A toy drone's nose camera tilts together with its own servo inside a two-part housing. This is the front half.

Datum: centre of the tilt axis; x along the axis, y up, z along the line of sight; mm.

- Rear half: meets this one at z 0; outline 18.6 x 17.6 with 3 corner chamfers; pegs 1.6 diameter, 2.6 long, at y ±5.9. The joint is permanent.
- Servo: 8 high, front face at z 4.1.
- Camera: 8 x 8 holder to z 6.8; 6 diameter lens barrel with shoulder at z 9.35; 4 diameter lens to z 11.4.
- Trim: ring 14.4 outside and 1.2 thick, round a disc 12.4 across and 1 thick, with a 4.1 hole for the lens.
- Cheeks 20 apart. Right: 5.2 round seat, x -10.1 to -12.4, through which seven thin leads pass. Left: a fixed 5 diameter journal enters the housing.
- Clear radius about the axis: 16.
- 0.02 N m at most; 200,000 a year.

The halves and the trim are joined for good, so the housing is ABS, which glues well, injection moulded with 1.05 mm walls.

A chamfered block matches the rear half's outline. From it a 17 mm barrel runs forward to z 11.4. The lens shoulder rests against the barrel's end wall, and the lens looks through a 4.1 mm hole. A recess 1 mm deep takes ring and disc, so the ring stands 0.2 mm proud of the barrel.

The seam runs through the tilt axis. Each half therefore carries half of the trunnion and half of the journal's bore, and both open toward the seam, so the tool needs no side cores. The trunnion is 5 mm outside with a 2.9 mm bore for the leads, flared at its mouth so that they don't chafe.

Two posts with slots for the pegs stand 4.15 mm above and below the axis. They also hold the 8 mm servo and the camera's holder. Round peg holes 3 mm deep would leave the posts solid beyond them, 3.7 mm wide and 4.4 mm deep with the barrel's wall, 3.5 times the 1.05 mm walls, so the barrel would show sink marks and cool slowly. Each slot is therefore 1.8 mm wide at its mouth, reaches from 5.0 to 7.4 mm off the axis, and ends 1.05 mm short of the recess: it is 9.35 mm deep above the axis, and 8.75 mm below it, where the recess has a pocket for the trim's gates. That leaves walls of 0.9 to 1.4 mm round the slots, whose inner ends and sides locate the pegs.

CAD program (CadQuery, mm):

```python
"""Camera front. The housing's front half: a chamfered block and the lens barrel."""

import math
import cadquery as cq

ABS_WALL = 1.05
DRAFT = 0.6
REBATE = 0.35
CAM_W = 18.6
CAM_H = 17.6
CAM_CHAMFER = 3
CAM_FRONT = 5.2
BARREL_D, BARREL_L, BEZEL_D, COVER_D, COVER_T, LENS_D = 17, 11.4, 14.4, 12.5, 1, 4
TRUNNION_D = 5
TRUNNION_X = 12
SHOULDER_X = 9.95
PEG_D = 1.6
PEG_Y = 5.9
SERVO_T = 8
SIDES = (1, -1)


def slope(degrees):
    return math.tan(math.radians(degrees))


def drafted(outline, root, tip, draft=DRAFT, center=(0, 0)):
    """The outline at height root, drawn toward tip and narrowing by the draft."""
    return cq.Workplane("XY", origin=(*center, root)).placeSketch(outline).extrude(tip - root, taper=draft)


def pin(d, root, tip, draft=DRAFT):
    """A round boss or core pin along z, d across at its tip."""
    length = abs(tip - root)
    return cq.Solid.makeCone(d / 2 + length * slope(draft), d / 2, length, cq.Vector(0, 0, root), cq.Vector(0, 0, tip - root))


def pad(xs, ys, root, tip, radius=0.0, draft=DRAFT):
    """A rib, pad or pocket along z that spans xs and ys at its tip."""
    grow = abs(tip - root) * slope(draft)
    outline = cq.Sketch().rect(abs(xs[1] - xs[0]) + 2 * grow, abs(ys[1] - ys[0]) + 2 * grow)
    if radius:
        outline = outline.vertices().fillet(radius + grow)
    return drafted(outline, root, tip, draft, (sum(xs) / 2, sum(ys) / 2))


def about(middle, size):
    return middle - size / 2, middle + size / 2


def camera_outline(inset=0.0):
    return (
        cq.Sketch()
        .rect(CAM_W - 2 * inset, CAM_H - 2 * inset)
        .vertices()
        .chamfer(CAM_CHAMFER - 0.6 * inset)
    )


def trunnions(side):
    """The half of the shoulders and of the hollow trunnion that lies on one side of the housing's seam."""
    wall = CAM_W / 2 - 0.5
    left = (
        cq.Workplane("XY")
        .polyline([
            (-wall, 0),
            (-wall, 3.5),
            (-SHOULDER_X, 3.5),
            (-SHOULDER_X, TRUNNION_D / 2),
            (0.3 - TRUNNION_X, TRUNNION_D / 2),
            (-TRUNNION_X, TRUNNION_D / 2 - 0.2),
            (-TRUNNION_X, 0),
        ])
        .close()
        .revolve(180 * side, (0, 0, 0), (1, 0, 0))
    )
    right = (
        cq.Workplane("XY")
        .moveTo((wall + SHOULDER_X) / 2, 3.5 / 2)
        .rect(SHOULDER_X - wall, 3.5)
        .revolve(180 * side, (0, 0, 0), (1, 0, 0))
    )
    return left, right


def trunnion_bores():
    bore = cq.Workplane("YZ", origin=(-1, 0, 0)).circle(TRUNNION_D / 2 - ABS_WALL).extrude(-TRUNNION_X)
    # the mouth is flared for the leads
    mouth = cq.Solid.makeCone(
        TRUNNION_D / 2 - ABS_WALL + 0.35,
        TRUNNION_D / 2 - ABS_WALL - 0.05,
        0.8,
        cq.Vector(-TRUNNION_X, 0, 0),
        cq.Vector(1, 0, 0),
    )
    socket = cq.Workplane("YZ", origin=(1, 0, 0)).circle(TRUNNION_D / 2 + 0.1).extrude(TRUNNION_X)
    return bore, mouth, socket


face = BARREL_L - COVER_T

room = drafted(camera_outline(ABS_WALL), 0, CAM_FRONT - ABS_WALL, 1).union(
    pin(BARREL_D - 2 * ABS_WALL - 0.2, 1, face - ABS_WALL)
)
for side in SIDES:  # sockets for the pegs, which also hold servo and sensor
    room = room.cut(pad(about(0, PEG_D + 2 * ABS_WALL), (side * (SERVO_T / 2 + 0.15), side * CAM_H), face, 0))

front = (
    drafted(camera_outline(), 0, CAM_FRONT, 1)
    .union(pin(BARREL_D - 0.1, 1, BARREL_L))
    .faces(">Z")
    .edges()
    .chamfer(0.5)
)
for part in trunnions(1):
    front = front.union(part)
front = front.cut(room)
for bore in trunnion_bores():
    front = front.cut(bore)
front = (
    front.cut(pin(BEZEL_D + 0.1, BARREL_L, face))
    .cut(pin(BEZEL_D + 2 * REBATE + 0.1, BARREL_L, BARREL_L - REBATE))
    .cut(pad(about(0, 1.8), (0.05 - BEZEL_D / 2, 1.7 - COVER_D / 2), face, face - 0.6))  # takes the gates of bezel and cover
    .cut(cq.Workplane("XY").circle(LENS_D / 2 + 0.05).extrude(BARREL_L))
)
for side, end in zip(SIDES, (face, face - 0.6)):  # slots that take the pegs and core the posts; the lower one ends under the gates' pocket
    front = front.cut(
        pad(
            about(0, PEG_D - 0.02),
            (side * (PEG_Y - PEG_D / 2 + 0.01), side * (BARREL_D / 2 - ABS_WALL - 0.1)),
            0,
            end - ABS_WALL,
            0.4,
        )
    )

result = front
```
